- Job: the white left eye in the moulded face of a toy drone. It must look flush and read as white from a distance.
- Datum: centre of the hub on its seam; x to the craft's left, y to the rear, z up.
- Window: an upright elliptical hole, 7 × 3.9 mm in plan, centred at x 6.9, y −52, long axis 58° from x.
- The face there is one flat facet through (12.5, −53.5, 6). It leans back 34.5° from vertical and faces forward and 19° to the left. Its wall is 1.1 mm thick, measured square to the facet.
- The eye goes in from inside the shell, before the hub is closed. The space behind is free, except at the window's lower edge: the face bends down just below it, at z 6, and the lower wall, also 1.1 mm thick, stands there. The window's upright hole is cut on down into that wall, to z 3.
- It carries only a child's finger, and must not come out forwards.
- 50,000 a year.

The eye has to fill a sloping window flush and stay in it, so it is a plug with a flange behind.

The plug follows the upright ellipse with 0.05 mm of room all round. Its front is cut by the same facet as the face, so no step shows. Behind the 1.1 mm wall the outline grows by 0.5 mm a side, to 7.9 × 4.8 mm in plan. Along the lower edge, about a quarter of the rim, there is no flange, because the face's lower wall stands there. The rest lies above the window and on both sides of it, and can't pass forwards. Glue on it holds the eye against a push from outside.

The flange is 0.8 mm thick, so the whole lens measures 1.9 mm square to the facet. Its back is flat and parallel to the front, which keeps the thickness even and the white uniform.

It is moulded in milky polycarbonate, so the colour goes right through and can't be scratched off as paint could.

CAD program (CadQuery, mm):

```python
"""Left eye lens. The left eye: it fills its window, and its flange lies behind the face."""

import math
import cadquery as cq

UPPER_WALL = 1.1
LEAN = math.tan(math.radians(2))  # draft of the textured outer walls
FACE_FOOT = ((3.6, -56.6), (12.5, -53.5))  # foot of the facet that holds the eye
FACE_SLOPE = math.radians(34.5)  # how far the facet leans back above the knee
FACE_KNEE_Z, FACE_TOP = 6, 19
EYE = (6.9, -52, 7, 3.9, 58)  # x, y, length, width and heading in plan
EYE_FLANGE = 0.9
LENS_DEPTH = UPPER_WALL + 0.8

(x0, y0), (x1, y1) = FACE_FOOT
run = math.hypot(x1 - x0, y1 - y0)
inward = ((y0 - y1) / run, (x1 - x0) / run)

# the lower wall leans toward (0, -45), by LEAN at a reach of 20
wall_lean = LEAN * (-x1 * inward[0] + (-45 - y1) * inward[1]) / 20


def oval(x, y, length, width, heading, z0, z1):
    """An upright prism on an ellipse."""
    return (
        cq.Workplane("XY", origin=(x, y, z0))
        .transformed(rotate=(0, 0, heading))
        .ellipse(length / 2, width / 2)
        .extrude(z1 - z0)
    )


def on_facet(depth, below):
    """The profile point this far in from the foot, on the facet moved inward by below."""
    z = FACE_KNEE_Z + depth / math.tan(FACE_SLOPE) - below / math.sin(FACE_SLOPE)
    return depth, z


def at_wall(below):
    """The profile point where the facet moved inward by below meets the inside of the lower wall."""
    wall = UPPER_WALL * math.hypot(1, wall_lean)
    depth = (wall + wall_lean * on_facet(0, below)[1]) / (1 - wall_lean / math.tan(FACE_SLOPE))
    return on_facet(depth, below)


def layer(points):
    """A profile across the facet, extruded along it."""
    plane = cq.Plane(
        origin=(x1, y1, 0),
        xDir=(inward[0], inward[1], 0),
        normal=(inward[1], -inward[0], 0),
    )
    return cq.Workplane(plane).polyline(points).close().extrude(20, both=True)


x, y, length, width, heading = EYE
flange = oval(x, y, length + EYE_FLANGE, width + EYE_FLANGE, heading, 0, FACE_TOP).intersect(
    layer([at_wall(LENS_DEPTH), on_facet(10, LENS_DEPTH), on_facet(10, UPPER_WALL), at_wall(UPPER_WALL)])
)
lens = (
    oval(x, y, length - 0.1, width - 0.1, heading, 0, FACE_TOP)
    .intersect(layer([on_facet(0, LENS_DEPTH), on_facet(10, LENS_DEPTH), on_facet(10, 0), on_facet(0, 0)]))
    .union(flange)
)

result = lens
```
